- Bottom of a fluorescence camera's box, and the base for its optics.
- Datum: the box's centre. Inside, the box is 257 x 237.
- Camera axis at (10, 0). It needs a 50 view through a 60 glass fixed below.
- Lamp light guide, 12 diameter, at (94, -66).
- Corner pillars with M5 threads at (±119, ±111).
- Optical plate on four M4 posts at (-110, 60), (100, 85), (-8, -100) and (112, -12).
- A light ring below takes two M4 screws, at (39.7, 29.7) and (-19.7, -29.7).
- Two spray heads below, at (10, ±75): each has M4 screws 27 either side, put in from below, and three hoses 10 apart.
- Load: 3.5 kg, with jolts of 4 g, 140 N.
- Stray light spoils the picture; spray and dust come from below.
- Needed: one yearly.

Everything here is a pattern of holes in one plane, so I laser-cut a flat plate of 6061, 254 x 236 x 4. It drops into the box with 1.5 to spare at the ends and 0.5 at the sides.

Four millimetres is set by the spray heads. Their M4 screws come from below, and a thread of one diameter in the plate saves nuts among the optics. It is strong enough too. With 140 N in the middle of the 238 between pillars, and the port and hose slots taken out, the stress is about 6 x 8,330 / (170 x 4²) = 18 MPa.

The 50 port leaves a 5 ledge round the 60 glass for glue. Hoses pass through slots of 30 x 8, and the light guide through a 12.5 hole. Pillars get 5.5 holes, posts and light ring 4.5. The plate is anodised black, so that it doesn't throw lamp light back at the camera.

The plate alone doesn't shut the box. The spray heads cover their slots, but spray, dust and light would pass the open edge, 1.5 wide at the ends and 0.5 at the sides, and the 0.25 round the light guide. So I close both with a bead of neutral-cure black silicone: round the guide from above, before the optical plate goes on, and along the whole edge from below once the box's sides are on. Whoever takes a side off later cuts its bead with a knife, and lays a new one afterwards.

CAD program (build123d, mm):

```python
"""Imager floor."""

from math import acos, sin, tan
from build123d import *

CLEAR = {2.5: 2.9, 3: 3.4, 4: 4.5, 5: 5.5, 6: 6.6, 8: 9, 10: 11}
BOX_HALF = (130, 120)
BOX_T = 1.5
PILLAR = 15
OPTIC_DECK_T = 4
CCD_X = 10
FILTERS = {"emission": ((-45, 0), 55, 10, 25), "excitation": ((62, -66), 32, 6, 20)}  # axis, radius, count, filter
LANCE_Y = 75
LENS_PORT = 50
UP = (Align.CENTER, Align.CENTER, Align.MIN)
CUT = Mode.SUBTRACT
FLIP = Rot(180, 0, 0)


def ring(pcd, count, z=0, start=0, down=False):
    """Places evenly spaced on a bolt circle."""
    return [Rot(0, 0, start + 360 * k / count) * Pos(pcd / 2, 0, z) * (FLIP if down else Pos()) for k in range(count)]


def grid(xs, ys, z=0, down=False):
    return [Pos(x, y, z) * (FLIP if down else Pos()) for x in xs for y in ys]


def both(size):
    return (-size, size)


def on(at, places):
    """Places on a piece, as seen from what carries the piece."""
    return [at * place for place in places]


def sketch(plane, corners):
    """The face inside corners (x, y) or (x, y, radius)."""
    ends = []
    for before, corner, after in zip([corners[-1], *corners], corners, [*corners[1:], corners[0]]):
        p = Vector(*corner[:2])
        u, v = (Vector(*before[:2]) - p).normalized(), (Vector(*after[:2]) - p).normalized()
        radius, half = corner[2] if len(corner) > 2 else 0, acos(max(-1, min(1, u.dot(v)))) / 2
        ends.append((p + u * radius / tan(half), p + (u + v).normalized() * (radius / sin(half) - radius), p + v * radius / tan(half)) if radius else (p,))
    with BuildSketch(plane) as face:
        with BuildLine():
            for this, following in zip(ends, [*ends[1:], ends[0]]):
                if len(this) == 3:
                    ThreePointArc(*this)
                if (this[-1] - following[0]).length > 1e-6:
                    Line(this[-1], following[0])
        make_face()
    return face.sketch


def slab(plane, corners, thickness, mode=Mode.ADD):
    """Extrudes an outline along its plane's normal."""
    extrude(sketch(plane, corners), amount=thickness, dir=plane.z_dir, mode=mode)


def oblong(x0, x1, y0, y1, radius=0):
    return [(x0, y0, radius), (x1, y0, radius), (x1, y1, radius), (x0, y1, radius)]


def block(x0, x1, y0, y1, z0, z1, radius=0, mode=Mode.ADD):
    slab(Plane.XY.offset(z0), oblong(x0, x1, y0, y1, radius), z1 - z0, mode)


def rod(places, d, length, mode=Mode.ADD):
    """Cylinders that stand on the places."""
    with Locations(*places):
        Cylinder(d / 2, length, align=UP, mode=mode)


PILLARS = grid(both(BOX_HALF[0] - BOX_T - 2 - PILLAR / 2), both(BOX_HALF[1] - BOX_T - PILLAR / 2))
DECK_POSTS = [Pos(-110, 60), Pos(100, 85), Pos(-8, -100), Pos(112, -12)]
LAMP_AT = Pos(FILTERS["excitation"][0][0] + FILTERS["excitation"][1], FILTERS["excitation"][0][1])
LANCES = grid([CCD_X], both(LANCE_Y))
LANCE_HOLES = grid(both(27), [0])
LANCE_BOLTS = [at * hole for at in LANCES for hole in LANCE_HOLES]
LIGHT_HOLES = on(Pos(CCD_X, 0), ring(84, 2, 0, 45))

t = OPTIC_DECK_T
with BuildPart() as floor:
    block(*both(BOX_HALF[0] - 3), *both(BOX_HALF[1] - 2), 0, t, 3)  # black silicone closes the gap to the box's sides
    rod([Pos(CCD_X, 0)], LENS_PORT, t, CUT)
    rod([LAMP_AT], 12.5, t, CUT)  # sealed round the light guide in the same way
    rod(PILLARS, CLEAR[5], t, CUT)
    rod(DECK_POSTS + LIGHT_HOLES, CLEAR[4], t, CUT)
    rod(LANCE_BOLTS, 4, t, CUT)
    for at in LANCES:
        block(at.position.X - 15, at.position.X + 15, at.position.Y - 4, at.position.Y + 4, 0, t, 3, CUT)

result = floor.part
```
